A hand-sized control box with an emergency stop hangs on a 3 mm steel post of a welding cart, and this piece closes its rear and carries it. The box is 58 x 148 mm with 10 mm corners. From its centre, four bosses for 2.9 x 9.5 mm tapping screws sit at x ±21, y ±64 mm; their heads are 5.5 mm wide and 2.4 mm high. Two M4 x 8 screws come through the post at x 10, y ±40 mm. A slap on the stop can push down with 200 N, 21 mm in front of the post. Both sides must lie flat. The maker has no mould to spare for its 200 a year.

Without a mould, I print the plate in PA12 powder. It is 5 mm thick, because the post's screws reach just 5 mm past the steel, and that is also the length of an M4 threaded insert. The inserts are melted into 5 mm through holes, so the box can come off often without wearing plastic threads.

The slap tilts the box with 200 x 0.021 = 4.2 N m. Over the 80 mm between the inserts, that pulls one with about 53 N.

The four tapping screws enter from the post's side through 3.3 mm holes. Counterbores 6.2 mm wide and 3 mm deep sink their heads by 0.6 mm, so the plate still lies flat on the post. Its outline follows the box.

The part in build123d (millimetres):

```python
"""Button box back."""

from build123d import *

BOX = (58, 148, 36)
BOX_R = 10
BOX_BACK = 5
BOX_SCREWS, BOX_MOUNT_X, BOX_MOUNTS, INSERT = (42, 128), 10, 80, (4, 5, 5)


def rod(d, z0, z1, mode=Mode.ADD):
    with Locations((0, 0, (z0 + z1) / 2)):
        Cylinder(d / 2, abs(z1 - z0), mode=mode)


def bore(d, z0, z1):
    rod(d, z0, z1, Mode.SUBTRACT)


def corners_of(width, length, z=0):
    return [Pos(x * width / 2, y * length / 2, z) for x in (-1, 1) for y in (-1, 1)]


FLIP = Rot(180, 0, 0)


def slab(width, length, thick, radius):
    with BuildSketch(mode=Mode.PRIVATE) as outline:
        RectangleRounded(width, length, radius)
    extrude(outline.sketch, thick)


BOX_INSERTS = [Pos(BOX_MOUNT_X, side * BOX_MOUNTS / 2, -BOX_BACK) * FLIP for side in (-1, 1)]

with BuildPart() as part:
    slab(*BOX[:2], -BOX_BACK, BOX_R)
    with Locations(*corners_of(*BOX_SCREWS)):
        bore(3.3, 0, -BOX_BACK)
        bore(6.2, -2, -BOX_BACK)
    with Locations(*BOX_INSERTS):
        bore(INSERT[1], 0, -BOX_BACK)

result = part.part
```
